The deck is the top of a rail vehicle's welded base and carries a slewing column. Datum: the slewing axis at the deck's underside, x across the track, y along it.

- Below: two closed tubes 100 wide, centred at x ±500, from y −894 to 754; two more between them, centred at y ±310. All are welded to the deck.
- Above: a ground disc 870 across and 19.5 thick, held by twelve M16 screws on an 820 circle, the first on the x axis. They reach 17.5 mm into the deck.
- Under the disc a stop swings out to 200 mm radius, and cables pass down the middle.
- The running gear at both ends needs access from above, beyond y 470 and −610. Its covers take M8 screws at x ±515, y 484, 602, 720, −624, −742 and −860.
- Load: 12 kN m tilting, 12 kN down.
- 10 a year.

The deck has to spread a tilting moment into four tubes and still leave the running gear open. I cut it from one 20 mm S235 plate by laser, 1100 × 1648, so that one part ties the whole frame together.

At each end a 900 mm wide bay is cut out between the side tubes. The four arms left are 100 wide, lie on those tubes and take the covers' M8 threads. The bays' inner corners have a 30 mm radius.

The worst of the twelve M16 screws sees 4 × 12 000 / (12 × 0.82), about 4.9 kN. Four of them stand over the closed cross tubes, where no nut can be reached, so all twelve are tapped into the plate. Their 17.5 mm of thread is more than one diameter. The four over the cross tubes are centred only 5 mm inside the tubes' outer edges, so a weld along the whole edge would run into their threads. It's left out for 25 mm to either side of each of these holes' centres, and 800 of each edge's 900 mm stay welded.

The 544 mm opening clears the swinging stop by 72 mm. The plate isn't machined after welding, and the disc above can't make up for that by itself. Welding can leave the deck a millimetre out of flat, where a slewing bearing of this size allows one or two tenths, and a 19.5 mm disc bends to the deck's shape once its screws are tight. So the disc is bedded on the deck in steel-filled epoxy, with the screws greased and only finger-tight until it has set. Whatever squeezes up into the disc's openings is wiped out before then. Where the bed is 1 mm thick, the screws still have 16.5 mm of thread, more than one diameter.

The part in CadQuery (millimetres):

```python
"""Deck. Carries the disc on a bed of steel-filled epoxy; its four arms lie on the side tubes, under the covers.

The origin is the middle of the plate's underside; the slewing axis stands at x = 0, y = 70 (-BASE_Y).
"""

import math
import cadquery as cq


def grid(xs, ys, zs=(0,)):
    return [(x, y, z) for x in xs for y in ys for z in zs]


def both(size):
    return (-size, size)


def row(count, pitch):
    return [(k - (count - 1) / 2) * pitch for k in range(count)]


def polar(radius, angles, z=0):
    return [(radius * math.cos(math.radians(a)), radius * math.sin(math.radians(a)), z) for a in angles]


def circle_of(diameter, count, first=0):
    return polar(diameter / 2, [first + 360 * k / count for k in range(count)])


def shift(points, x=0, y=0, z=0):
    return [(p[0] + x, p[1] + y, p[2] + z) for p in points]


BASE_Y = -70
DECK_T = 20
DECK_W = 1100
BEAM_W = 100
BEAM_SPAN = 1648
HATCH_FROM, HATCH_TO = 520, 1080
HATCH_Y = (HATCH_FROM + HATCH_TO) / 2
HATCH_SCREWS = shift(grid(both(515), row(5, 118)), y=-10)
FLANGE_BOLTS = circle_of(820, 12)
RING_RACE = 544

windows = (
    cq.Workplane("XY")
    .pushPoints([(0, side * (HATCH_FROM + 20 + BEAM_SPAN / 4)) for side in both(1)])
    .rect(DECK_W - 2 * BEAM_W, BEAM_SPAN / 2)
    .extrude(DECK_T)
    .edges("|Z")
    .fillet(30)
)

result = (
    cq.Workplane("XY")
    .rect(DECK_W, BEAM_SPAN)
    .moveTo(0, -BASE_Y)
    .circle(RING_RACE / 2)
    .pushPoints(shift(FLANGE_BOLTS, y=-BASE_Y))
    .circle(16 / 2)  # four stand at the cross tubes' outer edges: no weld there within 25 of their centres
    .pushPoints([(x, side * (HATCH_Y + y), 0) for x, y, _ in HATCH_SCREWS if HATCH_Y + y < BEAM_SPAN / 2 for side in both(1)])
    .circle(8 / 2)
    .extrude(DECK_T)
    .cut(windows)
)
```
